Background: the operator of a twelve-colour paste dispensing machine works from a console that slopes 18 degrees toward him. This plate is its visible face and carries its keys and buttons. The twelve dispensing valves stand in a row above the table.

Requirements:
- Lies on a sheet 1,000 mm wide and 126 mm deep along the slope. Its front corners are cut off by 52 mm and rounded at 45 mm. The plate must not overhang it, nor touch the deck, whose edge stands along the sheet's rear edge. The sheet will be cut and tapped M4 to suit.
- Carries 24 keys of 12 mm (12 for programs, 12 for purging), four push buttons and a mushroom stop of 22 mm, and a temperature controller with a 45 mm square cut-out and 48 mm bezel. The stop's head is 40 mm across, and the buttons' bezels are 28 mm.
- Each purge key should be easy to match with its valve.
- Is wiped often with solvent.
- 200 a year.

Solvent and wiping would wear paint off around the keys, so the plate is bare 304 stainless, 1.5 mm, laser cut flat and deburred. The sheet beneath gives the support.

The outline keeps 2.5 mm inside the console's front and side edges, so no sharp rim overhangs it. It is 995 mm wide. At the rear it ends 1.5 mm short of the sheet's edge, which leaves about 1 mm to the deck.

The twelve purge keys form a single row at 34.2 mm pitch, in the same order as the valves. The program keys make two rows of six at the left, so the two groups can't be confused. Buttons, stop and temperature controller sit at the right. The stop takes the front right corner, 56 mm from the nearest button's centre, which leaves 22 mm free beside its 40 mm head.

Holes are 12.2 mm for the keys and 22.3 mm for the buttons. Eight M4 screws hold the plate, along both long edges and near the ends.

The keys look alike. Without marks the operator would have to count along the row to match a purge key with its valve, and nothing would tell what a program key or a button does. So the plate has laser marks 5 mm high behind the keys and push buttons: 1 to 12 for purging, from the left, A to F and G to L for the rear and front rows of programs, and a word for each button. They are annealed dark into the steel, without a groove, so they neither wipe off nor hold paste.

The button left of the stop reads RESET. The controller's programmer is asked for the other three words, each at most 60 mm long. The designer of the sliders that clamp the valves is asked to mark these 1 to 12 in the same order, 8 mm high on their front faces.

Bare steel would not give the stop the yellow ground that ISO 13850 asks for. A yellow disc of 50 mm, 1 mm thick, is therefore clamped under its bezel. It shows 5 mm all round the head and stays 2.7 mm inside the plate's front edge; one of 60 mm would overhang that edge by 2.3 mm. The disc is polyamide, coloured right through, so that solvent and wiping don't take the yellow off.

The model, in CadQuery:

```python
"""Control plate."""

import math
import cadquery as cq

SIDES = (-1, 1)
COLOURS = 12
SKIN = 1.5
CLEAR = {3: 3.4, 4: 4.5, 5: 5.5, 6: 6.6, 8: 9, 10: 11}
HALF = 500
CONSOLE_FRONT, CONSOLE_REAR, CONSOLE_SLOPE = -630, -510, 18
CONSOLE_CHAMFER, CONSOLE_R = 52, 45
PANEL_RUN = (CONSOLE_REAR - CONSOLE_FRONT) / math.cos(math.radians(CONSOLE_SLOPE))
KEY_D, KEY_PITCH, BUTTON_D, DISPLAY_CUT = 12, 34.2, 22, 45
PROGRAM_KEYS = [(-455 + KEY_PITCH * k, y) for y in (-27, -83) for k in range(6)]
PURGE_KEYS = [(-212 + KEY_PITCH * k, -61) for k in range(COLOURS)]
BUTTON_X, BUTTON_Y = (256, 340, 420), (-40, -96)
DISPLAY_AT, STOP_AT = (BUTTON_X[0], BUTTON_Y[0]), (BUTTON_X[2], BUTTON_Y[1])
BUTTONS = [(BUTTON_X[0], BUTTON_Y[1]), (BUTTON_X[2], BUTTON_Y[0]), (BUTTON_X[1], BUTTON_Y[0]), (BUTTON_X[1], BUTTON_Y[1])]
PANEL_SCREWS = [(s * x, y) for x, y in ((486, -12), (165, -12), (165, -115), (460, -101)) for s in SIDES]


def mirrored(points):
    """The corners of a right half, and then those of the left one."""
    return points + [(-x, y) for x, y in reversed(points)]


def console_plan(slope, inset=0):
    """The console's right half, on a plane that slopes so much: y is counted from its front edge."""
    cut = CONSOLE_CHAMFER + inset * math.tan(math.pi / 8)
    return [(HALF - cut, inset), (HALF - inset, cut / math.cos(math.radians(slope)))]


plan = [(x, y - PANEL_RUN) for x, y in console_plan(CONSOLE_SLOPE, 2.5)]
display = (
    cq.Workplane("XY")
    .center(*DISPLAY_AT)
    .rect(DISPLAY_CUT, DISPLAY_CUT)
    .extrude(-SKIN)
    .edges("|Z")
    .fillet(0.5)
)
plate = (
    cq.Workplane("XY")
    .polyline(mirrored(plan + [(HALF - 2.5, -1.5)]))
    .close()
    .extrude(-SKIN)
    .edges("|Z and (not >Y)")
    .fillet(CONSOLE_R - 2.5)
    .edges("|Z and >Y")
    .fillet(3)
    .pushPoints(PROGRAM_KEYS + PURGE_KEYS)
    .hole(KEY_D + 0.2)
    .pushPoints(BUTTONS + [STOP_AT])
    .hole(BUTTON_D + 0.3)  # IEC 60947 panel hole
    .cut(display)  # 1/16 DIN cut-out
    .pushPoints(PANEL_SCREWS)
    .hole(CLEAR[4])
)
# The laser marks have no depth. They are 5 high, and their middles lie 12 behind the keys' centres and 20 behind the push buttons'; the stop has none

result = plate
```
